Each of the two thumb sticks on a toy remote needs a cover that also gives the thumb something to push. Measure everything from the stick's pivot.

The bought stick has a round 3 mm lever whose top is 13.4 mm up. Its body stays within 12.2 mm of the pivot and ends 4.5 mm up, and the circuit board lies 6 mm below. The case above is hollowed to a 15.4 mm radius round the pivot. Its window is 21 mm square with 7.5 mm corner radii, narrowest 11.4 mm up, with a rim that ends 13.8 mm up; the outer face is 14 mm up. The thumb wants to push about 8 mm above that face.

The stick tilts about 28° each way until the part meets the rim, and no gap may open in the window. A hard thumb puts 20 N sideways on the top. The part is pushed on without glue and is in full view. We use 100,000 a year.

A spherical shell about the pivot keeps the same gap at every tilt. I give it 15 mm radius, 0.4 mm under the case, and a 1.2 mm wall. Its rim sits 2.9 mm above the pivot. At 28° straight tilt the trailing rim is still 11.4 mm from the centre line, behind the window's 10.5 mm edge. Pushed into a corner of 7.5 mm radius, the stick reaches 32° and the dome bares a 1 mm sliver, which the brief forbids. A rim low enough to cover that, 1 mm above the pivot, would dip to 6.8 mm below the pivot on the other side and strike the board at 6 mm. So I ask the case's designer to enlarge the window's corner radii from 7.5 to 9.5 mm: the corner then stops the post at 29.6°, where the rim is 11.2 mm from the centre line and the window's corner 10.9 mm, and no gap opens. Until the window is changed, the dome misses the brief there, and it should not be made before.

Glossy ABS, moulded in a polished cavity and parted at the rim, leaves no line in view.

The post is 5.6 mm across at the dome and rises to 21.8 mm. It meets the window rim 17.2 mm from the pivot, so 20 N bends it with 20 x 4.6 = 92 N·mm, about 6.5 MPa. A bore from the top leaves 1 mm walls at its end, which avoids sink marks. Below, three crush ribs at 2.8 mm grip the 3 mm lever over about 5 mm.

The part in CadQuery (millimetres):

```python
"""Stick dome. The origin is the stick's pivot."""

import cadquery as cq

DOME_R, DOME_T = 15, 1.2
DOME_RIM_R, DOME_RIM_Z = 14.5, 2.9
DOME_BORE, DOME_GRIP, DOME_RIB_D = 3.1, 2.8, 0.7  # three crush ribs grip the 3 mm lever
STEM_D, STEM_BORE, STEM_TOP = 5.6, 3.2, 21.8
LEVER_TOP = 13.4

inner, socket = DOME_R - DOME_T, 7.5


def turned(*points):
    """Revolve an (r, z) outline about the Z axis."""
    return cq.Workplane("XZ").polyline(points).close().revolve(360, (0, 0, 0), (0, 1, 0))


rim = cq.Workplane("XY").workplane(offset=DOME_RIM_Z).circle(DOME_RIM_R).extrude(DOME_R)
stem = turned((0, socket), (STEM_D / 2 - 0.1, socket), (STEM_D / 2, inner - 0.4), (STEM_D / 2, inner + 0.5), (STEM_D / 2 - 0.2, STEM_TOP), (0, STEM_TOP))
stem_bore = turned((0, DOME_R), (STEM_BORE / 2 - 0.1, DOME_R), (STEM_BORE / 2, STEM_TOP), (0, STEM_TOP))
lever_bore = turned((0, socket), (DOME_BORE / 2, socket), (DOME_BORE / 2, LEVER_TOP), (0, LEVER_TOP))
ribs = (
    cq.Workplane("XY")
    .workplane(offset=socket)
    .polarArray((DOME_GRIP + DOME_RIB_D) / 2, 0, 360, 3)
    .circle(DOME_RIB_D / 2)
    .extrude(LEVER_TOP - socket)
)
lead_in = turned((0, socket), (DOME_BORE / 2 + 0.25, socket), (DOME_GRIP / 2 - 0.05, socket + 0.7), (0, socket + 0.7))

dome = (
    cq.Workplane("XY")
    .sphere(DOME_R)
    .cut(cq.Workplane("XY").sphere(inner))
    .intersect(rim)
    .union(stem)
    .cut(stem_bore)
    .cut(lever_bore)
    .union(ribs)
    .cut(lead_in)
)
dome = dome.faces(">Z").edges(cq.selectors.RadiusNthSelector(-1)).fillet(0.3)

result = dome
```
